A stretchable light guide in a soft finger needs its open side closed. The guide is a U of opaque silicone, 3 mm wide, with a clear 1 mm square core lying in its groove. Your part keeps the light in and the room light out, and must stretch about 60% with the finger.

Datum: socket mouth x = 0, finger axis y = z = 0; mm. The legs run at y = ±4.7 and the turn starts at x = 41.5. The core's top and the channel's rim are at z = 4.0. From x = -3 back to -6.5 the core widens to 1.9 square, inside round ends 3.7 across centred on z = 3.3.

A cloth sleeve of 8.1 inside radius surrounds the finger's axis. Along the bending length, up to x = 39, leave at least 0.5 of soft rubber between guide and cloth. Yearly need: 20.

I pour this part in the same opaque silicone as the channel, directly over channel and core. It then bonds to its own kind and stretches with it.

It is 0.8 mm thick and the full 3 mm wide, so it covers the core and seals on 1 mm of channel wall at each side.

With square edges, its outer corner at y = 6.2, z = 4.8 would be 7.84 mm from the finger's axis, only 0.26 mm from the cloth. A 0.5 mm chamfer along each leg's outer edge brings the gap to about 0.55 mm. The turn stays square-edged.

Toward the lenses the lid becomes a narrow tongue that widens from 1 to 1.9 mm with the core. Its top follows the round end, so the finished end is a plain cylinder.

CAD program (CadQuery, mm):

```python
"""Short finger upper lid."""

import cadquery as cq

ROOT = 10  # length of rubber inside the socket
LEAD = 6  # straight length from the socket to the first band
BAND_PITCH = 3
ROOT_PLATE_T = 0.8
BANDS = 11
TOP_Y, TOP_Z = 4.7, 3.3
LEG_CHAMFER = 0.5  # leaves the upper guide's legs a wall of rubber under the sleeve
GUIDE, CORE, LID = 3, 1, 0.8  # the lid is thinner than the floor
FUNNEL = 1.9  # the core widens to meet the lens
END, UPPER_END, END_L = 4, 3.7, 7
LOOP_RUN = 2.5  # from the last band to the top and the middle loop
LAMP_L = 4.3
POCKET_L = LAMP_L - ROOT_PLATE_T

TIP_X = LEAD + BANDS * BAND_PITCH
LEG_X = END_L - ROOT
LENS_X = POCKET_L - ROOT
LID_Z = TOP_Z + (GUIDE - LID) / 2
SIDES = [(TOP_Y, 0), (-TOP_Y, 0)]


def guide_loop():
    """The fold of the guide, beyond the last band."""
    legs = (
        cq.Workplane("YZ", origin=(TIP_X, 0, LID_Z))
        .pushPoints(SIDES)
        .rect(GUIDE, LID)
        .extrude(LOOP_RUN)
    )
    bend = (
        cq.Workplane("YZ", origin=(TIP_X + LOOP_RUN, 0, LID_Z))
        .moveTo(-TOP_Y, 0)
        .rect(GUIDE, LID)
        .revolve(180, (0, 0, 0), (0, 1, 0))
    )
    return legs.union(bend)


def guide_run():
    """Both legs and the loop, between the thicker ends."""
    legs = (
        cq.Workplane("YZ", origin=(LEG_X, 0, LID_Z))
        .pushPoints(SIDES)
        .rect(GUIDE, LID)
        .extrude(TIP_X - LEG_X)
        .edges("|X and >Z and (>Y or <Y)")
        .chamfer(LEG_CHAMFER)
    )
    return legs.union(guide_loop())


def funnel(y):
    """From a lens to its leg, within the round end."""
    mouth_z = TOP_Z + (FUNNEL + END) / 2
    neck_z = TOP_Z + (GUIDE + END) / 2 - LID
    end = (
        cq.Workplane("YZ", origin=(-ROOT, y, TOP_Z))
        .circle(UPPER_END / 2)
        .extrude(END_L)
    )
    return (
        cq.Workplane("YZ", origin=(LENS_X, y, mouth_z))
        .rect(FUNNEL, END)
        .workplane(offset=LEG_X - LENS_X)
        .center(0, neck_z - mouth_z)
        .rect(CORE, END)
        .loft(ruled=True, combine=True)
        .intersect(end)
    )


# Covers the core from end to end.
result = guide_run().union(funnel(TOP_Y)).union(funnel(-TOP_Y))
```
